Job: the hinge pin for both joints of every finger in a robot hand, 12,000 a year.

It passes through two ears and the piece that turns between them. The ears measure 11.8 mm over their outer seats, which are 4.8 mm across, and are 8.9 mm apart inside at the knuckle and 8.3 mm at the middle joint. Their holes are reamed to 2.48 mm and must grip the pin. The middle piece has a 2.54 mm hole and is 8.7 mm wide at the knuckle and 8.1 mm at the middle joint.

The pin must not walk out either way, and a workshop must be able to remove it to change a spring. Closing it must not squeeze the ears together.

Worst load: 570 N across the middle, shared by both ears. The ends are visible, and hands touch them.

The pin needs a head at both ends, one of them removable. I turn it from quenched and tempered 42CrMo4 bar with a 4.2 mm head, and tap the other end M1.6 for a small screw whose head is the second stop. Nickel plating protects the visible ends.

The 2.5 mm shank is pressed into the ears' 2.48 mm holes and turns in the middle piece. It is 11.9 mm long, 0.1 mm more than the ears measure, so the screw tightens against the pin's end and leaves the ears free.

The tapped hole runs past the inner face of one ear. The ring left round an M1.6 thread is 2.9 mm², and half of 570 N gives 98 MPa in shear, easy for this steel.

Bending is harder on the pin. At the knuckle the middles of the two ears are 10.35 mm apart, and the load is spread over the 8.7 mm piece, so the moment is 285 × (10.35/2 − 8.7/4) = 855 N mm. On the solid 2.5 mm section, 1.53 mm³, that is about 560 MPa at mid-length; along the tapped hole it stays just below. Quenched and tempered, the steel yields from 900 MPa, so the pin holds 1.6 times over. Annealed bar could bend, and a softer pin would also wear sooner in the joint.

The part in FreeCAD (millimetres):

```python
"""Finger pivot."""

import FreeCAD as App
import Part
from FreeCAD import Vector

PIN = 2.5
PITCH = {1.6: 0.35, 2: 0.4, 2.5: 0.45, 3: 0.5, 4: 0.7, 8: 1.0, 10: 0.5}
PIVOT_HEAD = (4.2, 1.2)
PIVOT_SCREW = (1.6, 3)
GAP = 0.1
PIVOT_GRIP = 11.8


def lathe(*profile):
    """A turned body along z, from (diameter, z) corners."""
    points = [Vector(d / 2, 0, z) for d, z in profile]
    face = Part.Face(Part.makePolygon(points + points[:1]))
    return face.revolve(Vector(0, 0, 0), Vector(0, 0, 1), 360)


POINT = 0.3  # length of a drill's point, in diameters


def cutter(d, depth):
    """What the tools of a tapped hole take out, from z = 0 up."""
    pitch = PITCH[d]
    core, end = d - pitch, depth + 2 * pitch
    return lathe((0, 0), (d, 0), (d, depth), (core, depth), (core, end), (0, end + POINT * core))


def pivot_profile(grip):
    """The head bears at z = 0. The shank is longer than the grip, so that its screw seats on it and leaves the fork free."""
    (head, high), end = PIVOT_HEAD, -grip - GAP
    return ((0, high), (head - high, high), (head, high / 2), (head, 0), (PIN, 0), (PIN, end + 0.2), (PIN - 0.2, end), (0, end))


def pivot_hole(grip):
    return cutter(PIVOT_SCREW[0], PIVOT_SCREW[1] + 0.6).translated(Vector(0, 0, -grip - GAP))


grip = PIVOT_GRIP

result = lathe(*pivot_profile(grip)).cut(pivot_hole(grip))
Part.show(result)
```
